Please design the fixed inner rail of a recirculating ball guide. The datum is its centre, at the height of the balls.

It is held on an aluminium seat at z -7, which has M5 threads at x ±21 and 4 mm dowels at x ±10, all at y 0; the dowels stand 5 mm proud. A table slides over it, with a channel 29 mm wide and a roof at z 4. Two rows of 3 mm balls carry the table at y ±14.2 and come back inside the block at y ±8.2. End covers turn them round. Each cover has two M2.5 screws at y ±3, z -0.5 and two 2 mm pins, 2.5 long, at y ±11.5, z -4.5.

The table always covers 88 mm, of which covers and seals take 9.3 at each end. The worst load is 12 kg, 133.5 mm from the centre and 11.5 mm to one side, plus 2.6 N·m from acceleration. The guide is greased and scraped. Yearly need: 1,200.

The load gives 12 × 9.81 × 0.1335 + 2.6 = 18.3 N·m, and length is what resists it. Room allows 69 mm; the block is 64, which holds 20 balls a row at 3.2 mm pitch. The end balls then take about 65 N. That calls for hard races: 420 stainless, milled and drilled soft, induction hardened to 54 HRC and ground. A small relief at each race root lets the wheel run out.

The block is 27.8 mm wide and reaches z 3.5, so it clears the channel by 0.6 mm at the sides and 0.5 mm above. Counterbores 10 mm wide and 5.5 deep sink the M5 heads.

The return passages are 3.3 mm holes with small lead-ins, 1.5 mm from the counterbores. The M2.5 threads are only 4 mm deep, because deeper ones would run toward the counterbores; 1.6 mm of wall remains. The two dowel holes go right through.

CAD program (CadQuery, mm):

```python
"""Guide block."""

from math import cos, radians, sin, sqrt
import cadquery as cq

PITCH = {2.5: 0.45, 3: 0.5, 4: 0.7, 5: 0.8, 6: 1, 8: 1.25}
TAP_DRILL = {2.5: 2.05, 3: 2.5, 4: 3.3, 5: 4.2, 6: 5, 8: 6.8}
CLEARANCE = {2.5: 2.7, 3: 3.4, 4: 4.5, 5: 5.5, 8: 9}
SEAT_Z = 53
ACCESS_X = [20.5 + 42 * k for k in range(4)]
DOWEL_D = 4
BLOCK_X, BLOCK_L, BLOCK_W, BLOCK_TOP = (ACCESS_X[0] + ACCESS_X[1]) / 2, 64, 27.8, 63.5
BLOCK_SCREWS, BLOCK_DOWELS = [x - BLOCK_X for x in ACCESS_X[:2]], [-10, 10]
BLOCK_BORE_D, BLOCK_BORE_DEPTH, BLOCK_BORE_R = 10, 5.5, 0.5
BALL_D = 3
BALL_Z = 60
BALL_WAY_D = 3.3
BALL_MOUTH = 0.2
RACE_Y, TURN_R = 14.2, 3
RETURN_Y = RACE_Y - 2 * TURN_R
RACE_R = 0.52 * BALL_D  # gothic arches, touching each ball at four points under 45 degrees
PRELOAD = 0.002  # each table and block are gauged, and get the grade of balls that is so much too large for them
RACE_HOLLOW = 0.15  # each arc is ground so deep into the flank of a milled 90 degree vee
VEE = (BALL_D / 2 - RACE_HOLLOW) * sqrt(2)
RACE_RELIEF_W, RACE_RELIEF_DEPTH = 0.8, 0.5  # run-out for the grinding wheel
END_SCREWS, END_TAP = [(y, -0.5) for y in (-3, 3)], 4
END_PINS, END_PIN_D, END_PIN_L = [(y, -4.5) for y in (-11.5, 11.5)], 2, 2.5
SLIP = 0.04


def drill_depth(size, depth):
    return round(depth + 1.6 * PITCH[size], 1)


def races(z, relief_w, relief_depth):
    """Four arcs round each loaded ball row, two for the block and two for the table, with a relief at the roots."""
    offset = RACE_R - (BALL_D - PRELOAD) / 2
    end = cq.Workplane("YZ", origin=(-BLOCK_L / 2, 0, 0))
    arches = end.circle(BALL_D).extrude(BLOCK_L)
    for angle in (45, 135, 225, 315):
        centre = (offset * cos(radians(angle)), offset * sin(radians(angle)))
        arches = arches.intersect(end.pushPoints([centre]).circle(RACE_R).extrude(BLOCK_L))
    race = (
        arches
        .union(end.polygon(4, 2 * VEE).extrude(BLOCK_L))
        .union(end.rect(BALL_D + 2 * relief_depth, relief_w).extrude(BLOCK_L))
    )
    return race.translate((0, -RACE_Y, z)).union(race.translate((0, RACE_Y, z)))


top, bottom = BLOCK_TOP - BALL_Z, SEAT_Z - BALL_Z

# block with the return ways and their mouths
block = (
    cq.Workplane("XY", origin=(0, 0, bottom))
    .box(BLOCK_L, BLOCK_W, top - bottom, centered=(True, True, False))
    .faces(">X").workplane(origin=(0, 0, 0))
    .pushPoints([(-RETURN_Y, 0), (RETURN_Y, 0)])
    .hole(BALL_WAY_D)
    .edges("%CIRCLE").chamfer(BALL_MOUTH)
)
block = block.cut(races(0, RACE_RELIEF_W, RACE_RELIEF_DEPTH))

# screws from the top
block = (
    block.faces(">Z").workplane(origin=(0, 0, top))
    .pushPoints([(x, 0) for x in BLOCK_SCREWS])
    .cboreHole(CLEARANCE[5], BLOCK_BORE_D, BLOCK_BORE_DEPTH)
    .edges("%CIRCLE").edges(cq.selectors.RadiusNthSelector(-1)).edges("<Z")
    .fillet(BLOCK_BORE_R)
)

# dowels from the bottom
block = (
    block.faces("<Z").workplane(origin=(0, 0, bottom))
    .pushPoints([(x, 0) for x in BLOCK_DOWELS])
    .cskHole(DOWEL_D + SLIP, DOWEL_D + SLIP + 2 * 0.3, 90)
)

# screws and pins in both ends
for end_face in ("<X", ">X"):
    block = (
        block.faces(end_face).workplane(origin=(0, 0, 0))
        .pushPoints(END_SCREWS).hole(2.5, END_TAP)
        .pushPoints(END_SCREWS).hole(TAP_DRILL[2.5], drill_depth(2.5, END_TAP))
        .pushPoints(END_PINS).cskHole(END_PIN_D, END_PIN_D + 2 * 0.3, 90, END_PIN_L + 1)
    )

result = block
```
